Front half of a toy robot's head, the face side that the buyer sees first.

- Datum: middle of the line through the ears, on the seam plane. Places are (side, up) in mm.
- The skin continues that of the rear half: a spheroid, 61 mm half width and 43.7 mm radius about the ear line, with a flat floor at -41.8.
- Rear half: four 2.3 x 8 tapping screws from behind at (±36.5, 30.6) and (±34.5, -31.9).
- Face screen: 82 x 39 mm, 1.65 mm thick, flush with the skin. A reflector plate behind it, 3.3 mm under the skin, is screwed to it.
- Ear caps: 31 mm body, 34 mm flange from 52.4 mm out.
- Neck: 12 mm square post through the floor, corner forward; twists with 0.34 N m.
- Dome flange 21.4 mm at 39.6 up, under a glued crown.
- Under the dome, on the seam: a 3 mm lamp 4.2 mm to the robot's left, and an infrared receiver whose three leads pass down through the shell 6.3 mm to its right.
- Falls from 0.8 m. 200,000 a year.

White ABS suits a visible shell that is screwed, glued and dropped. It is injection moulded with the seam as parting. Ears, neck and dome cross the seam, so this half has half of each opening and the mould forms them in its main pull.

- The wall is 1.6 mm. The screen lies in a bed of that depth on a ledge 1.3 mm wide. The reflector pulls the screen against the ledge from behind, so the face shows no screws.
- The wall steps inward behind the bed to keep its thickness, and a slope blends the step into the shell.
- Four 4.6 mm bosses take the screws. Their tips stand 0.8 mm past the seam as spigots and line up the halves.
- Half rings trap the ear caps' flanges, so the caps need no fastening. Between ring and shell there is 1.95 mm at the flange's rim. As drawn, though, the flanges are 1.2 mm thick and have 0.75 mm of play there, so the caps rattle. The ear cap's designer is asked to make the flange 1.8 mm thick before the moulds are made, outward from the same 52.4 mm. That leaves 0.15 mm.
- The floor grips half of the neck's square, which carries the twist.
- A brow raised by 0.55 mm and shallow mouth and cheek lines are styling.

CAD program (CadQuery, mm):

```python
"""Head front. Heights are above the ground under the robot: the brief's datum is at (0, 0, 179.4). The face looks toward -y, and the robot's left is +x."""

import math
import cadquery as cq

WALL = 1.6
DRAFT = 0.6
PLAY = 0.15  # a side, between mouldings that nest
RELIEF, LINE = 0.55, 1.1  # depth of panels and styling lines, width of the lines
PILOT_D = 1.8
PILOT_BOSS_D = 4.6
SPIGOT = 0.8
HEAD_Z, HEAD_A, HEAD_R, HEAD_FLOOR = 179.4, 61, 43.7, 137.6
HEAD_SCREWS = [(s * x, z) for x, z in ((36.5, 210), (34.5, 147.5)) for s in (1, -1)]
# Outlines are given as (x, z) down their right half; a last point at x = 0 makes the lower edge an arc.
VISOR = [(22, 195), (26.7, 203), (39.2, 197), (41, 172.5), (0, 164.2)]
LEDGE = 1.3
PAD_FLARE = [(33, 1.2), (41, 4.4)]  # depth and width of the slope that blends the seat into the wall
CROWN = [(20.2, 226), (20.2, 218.6), (12, 209.3), (0, 208)]
BROW = [(33, 226), (33, 216.5), (25.5, 207), (20.5, 199.3)]
MOUTH = [(21, 158.8), (18.6, 154)]
CHEEK = [(21, 166.5), (24.8, 155), (29.8, 144.5)]
DOME_SEAT = 219
DOME_FLANGE_D = 21.4
DOME_LAMP_X = 4.2
RECEIVER_LEADS_X = -6.3
EAR_D = 31
EAR_RIM = 58.2
EAR_BACK = 52.4
NECK_KEY = 8.5
LAMP_PITCH = 2.54


def lean(length):
    """What the draft takes off a face of that length."""
    return abs(length) * math.tan(math.radians(DRAFT))


def grown(outline, by):
    """The same outline of lines and arcs, that much larger all round."""
    corners = [p for p in outline if p[0]]
    normals = [(0, 1)]
    for (x0, z0), (x1, z1) in zip(corners, corners[1:]):
        length = math.hypot(x1 - x0, z1 - z0)
        normals.append(((z0 - z1) / length, (x1 - x0) / length))
    if outline[-1][0] == 0:
        x, sag = corners[-1][0], corners[-1][1] - outline[-1][1]
        r = (x**2 + sag**2) / (2 * sag)
        normals.append((x / r, (sag - r) / r))
    else:
        normals.append((0, -1))
    larger = []
    for (x, z), (ax, az), (bx, bz) in zip(corners, normals, normals[1:]):
        k = by / (1 + ax * bx + az * bz)
        larger.append((x + k * (ax + bx), z + k * (az + bz)))
    if outline[-1][0] == 0:
        larger.append((0, outline[-1][1] - by))
    return larger


def drawn(outline, depth):
    """The whole outline, left and right, at that depth toward the face."""
    right = [p for p in outline if p[0]]
    left = [(-x, z) for x, z in right[::-1]]
    sketch = cq.Workplane("XZ", origin=(0, -depth, 0)).polyline(right)
    if outline[-1][0] == 0:
        sketch = sketch.threePointArc(outline[-1], left[0])
    else:
        sketch = sketch.lineTo(*left[0])
    return sketch.polyline(left).close()


def lofted(sections):
    """A straight-sided body through outlines at their depths."""
    wires = [drawn(outline, depth).val() for depth, outline in sections]
    return cq.Workplane(obj=cq.Solid.makeLoft(wires, True))


def drafted(outline, w0, w1, way=1):
    """The outline at depth w0, drawn to w1; way 1 widens it by the draft, -1 narrows it."""
    return lofted([(w0, outline), (w1, grown(outline, way * lean(w1 - w0)))])


def stroke(points, width):
    """A line of that width with round ends, along an arc."""
    path = cq.Edge.makeThreePointArc(*(cq.Vector(*p) for p in points))
    mid = [path.positionAt(t) for t in (0, 0.5, 1)]
    along = [path.tangentAt(t) * (width / 2) for t in (0, 0.5, 1)]
    across = [t.cross(cq.Vector(0, 0, 1)) for t in along]
    a = [(p + n).toTuple()[:2] for p, n in zip(mid, across)]
    b = [(p - n).toTuple()[:2] for p, n in zip(mid, across)]
    return (
        cq.Workplane("XZ", origin=(0, -5, 0))
        .moveTo(*a[0])
        .threePointArc(a[1], a[2])
        .threePointArc((mid[2] + along[2]).toTuple()[:2], b[2])
        .threePointArc(b[1], b[0])
        .threePointArc((mid[0] - along[0]).toTuple()[:2], a[0])
        .close()
    )


def half_space(past=0.0):
    return cq.Workplane("XY").box(300, 120 + past, 330, centered=(True, False, False)).translate((0, -120, -50))


def head_form(wall=0.0, past=0.0):
    """Half of the head, that far under its skin."""
    a, r, end = HEAD_A - wall, HEAD_R - wall, EAR_RIM - 0.4 - wall / 2
    start = math.degrees(math.acos(end / a))
    return (
        cq.Workplane("XY")
        .ellipseArc(a, r, start, 180 - start, sense=1, startAtCurrent=False)
        .lineTo(-end, 0)
        .lineTo(end, 0)
        .close()
        .revolve(360, (0, 0), (1, 0))
        .translate((0, 0, HEAD_Z))
        .intersect(half_space(past))
    )


def head_base(up=0.0):
    return drafted([(30, HEAD_FLOOR + up), (30, 120)], -1, 30)


def crown_pocket(wall=0.0):
    """The bed of the crown and the flat for the dome, or with wall the pad under them."""
    bed = drafted(grown(CROWN, wall), -1, 45).cut(head_form(WALL + wall, 2))
    x = DOME_FLANGE_D / 2 + 0.3 + wall
    return bed.union(drafted([(x, 225), (x, DOME_SEAT - wall)], -1, 22))


def visor_pocket(wall=0.0):
    """The bed of the visor, or with wall the pad under it."""
    return drafted(grown(VISOR, wall), 20, 50).cut(head_form(WALL + wall))


def pilot_boss(reach=45):
    """The boss that a tapping screw bites in, from its tip up. The tip is a spigot that locates the other half."""
    length, deep = reach + SPIGOT, 17
    r, hole_r = PILOT_BOSS_D / 2, (PILOT_D + 0.05) / 2
    boss = cq.Solid.makeCone(r, r + lean(length), length)
    hole = cq.Solid.makeCone(hole_r, hole_r - lean(deep), deep)
    lead_in = cq.Solid.makeCone((PILOT_D + 0.8) / 2, (PILOT_D - 0.2) / 2, 0.5)
    return boss.cut(hole.fuse(lead_in))


def ear_ribs():
    """Half rings behind the flanges of the ear caps."""
    ring = (
        cq.Workplane("XY")
        .polyline([(EAR_BACK - 1.3, 15), (EAR_BACK - 0.1, 15), (EAR_BACK + 0.3, 24), (EAR_BACK - 1.7, 24)])
        .close()
        .revolve(360, (0, 0), (1, 0))
        .translate((0, 0, HEAD_Z))
        .intersect(half_space())
    )
    return ring.union(ring.mirror("YZ"))


def head_shell():
    """A bare half of the head with its raised brow and the bed of the crown."""
    brow = drafted(BROW, 0, 50, -1).intersect(head_form(-RELIEF))
    shell = head_form().union(brow).cut(head_base()).cut(crown_pocket()).cut(visor_pocket())
    flare = lofted([(w, grown(VISOR, by)) for w, by in PAD_FLARE])
    room = (
        head_form(WALL, 0.5)
        .cut(head_base(WALL))
        .cut(crown_pocket(WALL + 0.05))
        .cut(visor_pocket(WALL + 0.05))
        .cut(flare.cut(head_form(2 * WALL + 0.05)))
    )
    return shell.cut(room)


# Bosses and ribs, cut off where they leave the middle of the wall
boss = pilot_boss()
bosses = (
    cq.Workplane("XZ", origin=(0, SPIGOT, 0))
    .pushPoints(HEAD_SCREWS)
    .eachpoint(lambda loc: boss.moved(loc), True)
)
fittings = ear_ribs().union(bosses).cut(half_space().cut(head_form(WALL / 2)))
head = head_shell().union(fittings)

# Window of the visor
head = head.cut(drafted(grown(VISOR, -LEDGE), 20, 50))

# Mouth and cheek lines
cheek = stroke(CHEEK, LINE).extrude(75)
engraving = drawn(MOUTH, 5).extrude(75).union(cheek).union(cheek.mirror("YZ"))
head = head.cut(engraving.cut(head_form(RELIEF)))

# Ears, neck key, dome lamp and the receiver's leads: half of each lies in each shell
ear = cq.Workplane("YZ", origin=(EAR_BACK + 0.5, 0, HEAD_Z)).circle(EAR_D / 2 + PLAY).extrude(65 - EAR_BACK - 0.5)
key = (
    cq.Workplane("XY", origin=(0, 0, HEAD_FLOOR - 3))
    .polygon(4, 2 * (NECK_KEY + 0.05 * math.sqrt(2)))
    .extrude(6)
)
lamp = cq.Workplane("XY", origin=(DOME_LAMP_X, 0, DOME_SEAT - 3)).circle(3.1 / 2).extrude(4)
leads = (
    cq.Workplane("XY", origin=(RECEIVER_LEADS_X, 0, DOME_SEAT - 3))
    .ellipse(1.6 / 2, LAMP_PITCH + 1.1)
    .extrude(4)
)
head = head.cut(ear).cut(ear.mirror("YZ")).cut(key).cut(lamp).cut(leads)

result = head
```
